- First reduction of a hand hoist, 3.5 : 1. Two of these wheels, on opposite sides, share the load of one central pinion.
- Pinion: 8 teeth, module 2.5, 25 degree pressure angle, shift +0.35, tip diameter 26 mm. Centre distance 44 mm.
- The wheel drives its shaft through the shaft's own teeth, turned down to 22 mm: 7 teeth, module 3, 25 degrees, shift +0.35, root 15.6 mm. Those teeth mesh further along with a second central gear.
- Fitters must be able to put either wheel on in any position, and both must still share the load.
- Between the shaft's shoulder and a fixed plate there is 12 mm. The housing wall is 36.6 mm from the shaft's axis.
- Torque: 160 N·m at rated load, 240 N·m under test.
- Runs in grease; 12,000 a year.

A ratio of 3.5 from 8 teeth gives 28, which is also four teeth for each of the shaft's seven. Moving the wheel round by one spline tooth therefore changes nothing in the mesh, and no timing marks are needed. This holds only if teeth and spline are cut in register, so the wheel is hobbed on an arbor that takes its spline.

The 44 mm centres are 1 mm less than the standard distance, which calls for a shift of -0.73. The tip diameter is 71.2 mm, 1 mm clear of the housing wall.

The face is 11.5 mm wide and leaves 0.5 mm of end play. The broached hole copies the shaft's teeth with 0.2 mm of clearance across each, and a 16.5 mm bore keeps it off their roots. Under test the spline flanks carry about 110 MPa.

I use 16MnCr5, turned from bar and case-hardened. The web stays solid, so the rim is well supported.

CAD program (CadQuery, mm):

```python
"""Gear wheel. Its shaft lies along z, with the shoulder at z = -64 and the fixed plate at z = -76."""

import math
import cadquery as cq

WHEEL = (2.5, 28, -0.73, 71.2)
SMALL_GEAR = (3, 7, 0.35, 28.2)
PRESSURE_ANGLE = 25
BACKLASH = 0.15
SEAT_D = 22
WHEEL_Z = (-75.5, -64)
WHEEL_BORE = 16.5


def polar(r, angle):
    return r * math.cos(math.radians(angle)), r * math.sin(math.radians(angle))


def teeth(plane, module, count, shift, tip, backlash=BACKLASH, pressure=PRESSURE_ANGLE):
    """Involute teeth with rounded roots; the first lies on +x."""
    a, root, corner = math.radians(pressure), module * (count / 2 - 1.25 + shift), (0.6 if shift < 0 else 0.3) * module
    base = module * count / 2 * math.cos(a)

    def half(r):
        b = math.acos(min(1, base / r))
        return math.degrees((math.pi / 2 + 2 * shift * math.tan(a) - backlash / module) / count + math.tan(a) - a - math.tan(b) + b)

    radii = [root + corner + (tip / 2 - root - corner) * k / 4 for k in range(5)]
    flank = [(root + k * corner, half(root + corner) + math.degrees(out * corner / root)) for k, out in ((0, 1), (0.3, 0.35))] + [(r, half(r)) for r in radii]
    line = plane.moveTo(*polar(root, -flank[0][1]))
    for at in (360 * k / count for k in range(count)):
        up = [polar(r, at - h) for r, h in flank]
        down = [polar(r, at + h) for r, h in reversed(flank)]
        line = (
            line.spline(up[1:], includeCurrent=True)
            .threePointArc(polar(tip / 2, at), down[0])
            .spline(down[1:], includeCurrent=True)
            .threePointArc(polar(root, at + 180 / count), polar(root, at + 360 / count - flank[0][1]))
        )
    return line.close()


def wheel_hole():
    return teeth(cq.Workplane("XY"), *SMALL_GEAR[:3], SEAT_D + 0.1, BACKLASH - 0.2)


wheel = (
    teeth(cq.Workplane("XY", origin=(0, 0, WHEEL_Z[0])), *WHEEL)
    .extrude(WHEEL_Z[1] - WHEEL_Z[0])
    .cut(wheel_hole().extrude(100, both=True))
    .cut(cq.Workplane("XY").circle(WHEEL_BORE / 2).extrude(100, both=True))
)

result = wheel
```
